Pressure body for the front and rear cameras of a sewer crawler, 120 a year. Datum: the window's outer face, measured backward.

Inside goes a camera module, 23.8 mm across and 44.5 mm long, with its wires at the back; they need about 12 mm to bend. A sapphire window, 27.9 mm across and 7 mm thick, closes the front. It seals on its rim with an O-ring of 27.5 × 1.5 mm. A screwed ring with an M36 × 1 internal thread holds it in and must press on the glass, not on your piece. The lead enters at the rear through an M12 × 1.5 gland, 8 mm deep in the thread and 22 mm long outside.

A collar of 36.1 mm bore grips the body from outside. Body and gland together have 110 mm. Water reaches 3 bar.

Everything here is round and on one axis, so it is turned from 316 bar, 36 mm across to suit the collar and the ring's thread.

From the rear the bores grow: 12 mm for the gland's thread over 9 mm, 20 mm over 12 mm for the wires, 24 mm over 45.5 mm for the module, and 28 mm for the window. All but the gland's thread can be cut from the front. The length comes to 73 mm, or about 96 mm with window and gland.

The window's seat is 6.5 mm deep, so the 7 mm glass stands 0.5 mm proud and the ring presses on it. At 3 bar the water pushes with 0.3 × 616 = 185 N, which the 2 mm shoulder carries at about 1 MPa.

The O-ring's groove is 30.3 mm across, round the glass. The outside thread runs 8 mm back from the front. The wall round the module is 6 mm thick, far more than 3 bar needs; the collar and the window set the diameters.

The model, in build123d:

```python
"""Camera body. z = 0 is its rear face, and z runs forward; the brief's datum, the window's outer face, lies at z = 73.5."""

import math
from build123d import *

T5 = 4.76
T10 = 9.53
LEFT, RIGHT = 1, -1
SIDES = (LEFT, RIGHT)
BOX_Z = 158
BOX_SIZE = (280, 210)
BOX_WALL = 40
BOX_R = 6
FLOOR_TOP = BOX_Z + T10
PORT_Y, PORT_Z = [31 * (k - 2.5) for k in range(6)], 188
PORT_BORE, PORT_SEAT, PORT_SUNK, PORT_EDGE = 16.27, 27, 0.6, 0.3
EYE_D = 36
CAMERA_LONG = 73
WINDOW = (28, 7)
WIRING_ROOM = 12
CORNERS = 132
CAMERA_STEPS = [(EYE_D, CAMERA_LONG)], [(12, 9), (20, WIRING_ROOM), (24, CAMERA_LONG - 9 - WIRING_ROOM - WINDOW[1] + 0.5), (WINDOW[0], WINDOW[1] - 0.5)]
CAMERA_GROOVE = (30.3, 2.15, 4.5)
SMALL_EDGE = 0.3


def steps_outline(outside, inside, edge=0.5):
    """The half section (r, z) of a turned piece, with a chamfer on each outer corner."""
    def wall(steps):
        ends = [sum(length for _, length in steps[:k]) for k in range(len(steps) + 1)]
        return [(d / 2, z) for k, (d, _) in enumerate(steps) for z in ends[k:k + 2]]

    outer, inner = wall(outside), wall(inside)
    if not inner or outer[-1][1] - inner[-1][1] > 0.01:
        inner += [(0, inner[-1][1] if inner else 0), (0, outer[-1][1])]
    corners, points = [Vector(p) for p in outer + inner[::-1]], []
    for a, b, c in zip(corners[-1:] + corners, corners, corners[1:] + corners[:1]):
        size = min(edge, (a - b).length, (c - b).length)
        if b.X and b.X < CORNERS / 2 and (b - a).cross(c - b).Z > 0 and size > 0.1:
            points += [b + (a - b).normalized() * size, b + (c - b).normalized() * size]
        else:
            points.append(b)
    points = [(round(p.X, 4), round(p.Y, 4)) for p in points]
    return [p for p, q in zip(points, points[1:] + points[:1]) if p != q]


def length_of(steps):
    return sum(length for _, length in steps[0])


def half_section(points):
    return Plane.XZ * Face(Wire.make_polygon(points))


def turn(steps, edge=0.5):
    revolve(half_section(steps_outline(*steps, edge)), Axis.Z)


def groove(z, width, root, beyond):
    """An O-ring groove from z, between the diameters root and beyond."""
    revolve(half_section([(root / 2, z), (beyond / 2, z), (beyond / 2, z + width), (root / 2, z + width)]), Axis.Z, mode=Mode.SUBTRACT)


def sink(places, *wall):
    """A hole at each place, going down its z: wall is (diameter, depth) from the mouth on."""
    points = [(0, 0), *((d / 2, -depth) for d, depth in wall)] + [(0, -wall[-1][1])] * bool(wall[-1][0])
    with Locations(*places):
        add(Solid.revolve(half_section(points), 360, Axis.Z), mode=Mode.SUBTRACT)


def at(point, z_dir, x_dir=(1, 0, 0)):
    return Plane(point, x_dir, z_dir).location


def forward(x, y=0, z=0):
    return at((x, y, z), (1, 0, 0), (0, 1, 0))


def panel(corners, facing, rounded=None):
    """A flat panel of sheet through corners on its outer face; rounded gives radii by corner number."""
    face = Face(Wire.make_polygon(corners))
    for k, radius in (rounded or {}).items():
        face = face.fillet_2d(radius, [face.vertices().sort_by_distance(corners[k])[0]])
    return face if face.normal_at().dot(Vector(facing)) > 0 else -face


def break_free_edges(slab, normal, folds, size):
    """The same round a panel, but for the edges on its folds, each a point and a direction."""
    folded = lambda e: any(abs((e @ 0.5 - point).dot(along.cross(normal))) < 1e-3 for point, along in folds)
    free = [e for e in slab.faces().filter_by(Plane((0, 0, 0), z_dir=normal)).edges() if not folded(e)]
    return slab.chamfer(size, None, free) if size and free else slab


def fold(thick, panels, bends, edge=0):
    """Sheet metal from its panels. Each bend is (panel, panel, inside radius, a point on their sharp corner)."""
    panels, lines, folds = list(panels), [], [[] for _ in panels]
    normals = [p.normal_at() for p in panels]
    for i, j, radius, corner in bends:
        corner, along = Vector(corner), normals[i].cross(normals[j]).normalized()
        angle = normals[i].get_angle(normals[j])
        ridge = (panels[j].center() - corner).dot(normals[i]) < 0
        skin = radius + thick * ridge
        setback, tangents = skin * math.tan(math.radians(angle / 2)), []
        for k in (i, j):
            across = along.cross(normals[k])
            across *= math.copysign(1, across.dot(panels[k].center() - corner))
            tangents.append(corner + across * setback)
            folds[k].append((tangents[-1], along))
            panels[k] = panels[k].split(Plane(tangents[-1], z_dir=across), Keep.TOP).faces()[0]
        lines.append((i, j, along, angle, tangents, tangents[0] + normals[i] * (-skin if ridge else skin)))
    solids = [break_free_edges(Solid.extrude(p, n * -thick), n, folds[k], edge) for k, (p, n) in enumerate(zip(panels, normals))]
    for i, j, along, angle, tangents, centre in lines:
        spans = [[(Vector(v) - t).dot(along) for v in panels[k].vertices() if (Vector(v) - t).cross(along).length < 1e-4] for k, t in zip((i, j), tangents)]
        a, b = (tangents[0] + along * s for s in (max(map(min, spans)), min(map(max, spans))))
        section = Face(Wire.make_polygon([a, b, b - normals[i] * thick, a - normals[i] * thick]))
        solids.append(Solid.revolve(section.chamfer_2d(edge, edge, section.vertices()) if edge else section, angle, Axis(centre, along)))
    add(solids[0].fuse(*solids[1:]))


def make_housing_wall():
    """Half the wall of the crawler's electronics housing, another part: one end, with six connector ports, and half of each side. The camera body doesn't use it."""
    x, y = (v / 2 for v in BOX_SIZE)
    upright = lambda a, b, facing: panel([(*a, 0), (*b, 0), (*b, BOX_WALL), (*a, BOX_WALL)], facing)
    with BuildPart() as wall:
        fold(T5, [upright((x, -y), (x, y), (1, 0, 0)), *(upright((x, s * y), (0, s * y), (0, s, 0)) for s in SIDES)],
             [(0, 1, BOX_R, (x, y, 0)), (0, 2, BOX_R, (x, -y, 0))])
        sink([forward(x, port, PORT_Z - FLOOR_TOP) for port in PORT_Y], (PORT_SEAT, 0), (PORT_SEAT, PORT_SUNK),
             (PORT_BORE + 2 * PORT_EDGE, PORT_SUNK), (PORT_BORE, PORT_SUNK + PORT_EDGE), (PORT_BORE, T5))
    return wall.part


def camera_barrel(steps):
    root, wide, deep = CAMERA_GROOVE
    turn(steps, SMALL_EDGE)
    groove(length_of(steps) - deep, wide, root, WINDOW[0] - 2)


wall = make_housing_wall()

with BuildPart() as body:
    camera_barrel(CAMERA_STEPS)

result = body.part
```
